On a drive shaft in a robot's wrist, a mitre gear has to stand at the right distance ahead of a ball bearing. This part holds it there.

- Shaft: 35 mm diameter, up to 1,935 rpm.
- Measured from the bearing's front face, the gear's back face lies at 89 mm nominal. The exact distance differs from wrist to wrist, and sets the backlash of the mitre pair.
- Bearing inner ring: about 50 mm outside; nothing may touch the outer ring.
- Gear hub: 48 mm outside.
- The gear pushes back with up to about 380 N, and is pressed on against this part.
- The housing's bore is 75 mm.
- It runs in grease. 1,500 are needed a year.

A plain sleeve does the job. It is turned from drawn C45 tube, one end in each chucking, with both faces square to the bore so that the gear isn't tilted.

The bore is 35.2 mm, which slides over the shaft with 0.1 mm a side and leaves the centring to bearing and gear. The outside is 44 mm, so each end lies wholly on the inner ring and on the gear's hub, well away from the outer ring. The 547 mm² of section carries the gear's 380 N at under 1 MPa, and leaves ample strength for pressing the gear on.

The length is 90 mm, 1 mm over the nominal distance. Each wrist is measured, and the sleeve is faced to suit; that sets the mesh without a stack of loose shims. Facing can only shorten the sleeve: at 89 mm it would have nothing to spare, and be too short for any wrist that needs more. At 90 mm it leaves 1 mm to face off at the nominal distance, and serves wrists that need up to 1 mm more than that. Edges are broken by 0.5 mm, at the faced end once more after facing.

CAD program (CadQuery, mm):

```python
"""Mitre spacer."""

import cadquery as cq

EDGE_BREAK = 0.5
FOREARM = 1280
FOREARM_JOINT = 224  # from the elbow's axis forward to the forearm's rear flange
J4R_FOOT = 58
BEND_MITRE_BACK = 61
NECK_BEARING_BORE = 35
FOREARM_LONG = 764
NECK_LONG = FOREARM - FOREARM_JOINT - FOREARM_LONG - J4R_FOOT
NECK_SEAT = 84
MITRE_SPACER_LONG = NECK_LONG - NECK_SEAT - BEND_MITRE_BACK  # nominal, as fitted
FACING_STOCK = 1  # on the length; each spacer is faced to set its wrist's mesh
SPACER_BORE, SPACER_D = NECK_BEARING_BORE + 0.2, 44

spacer = (
    cq.Workplane("XY")
    .circle(SPACER_D / 2)
    .circle(SPACER_BORE / 2)
    .extrude(MITRE_SPACER_LONG + FACING_STOCK)
    .faces("<Z or >Z")
    .edges()
    .chamfer(EDGE_BREAK)
)

result = spacer
```
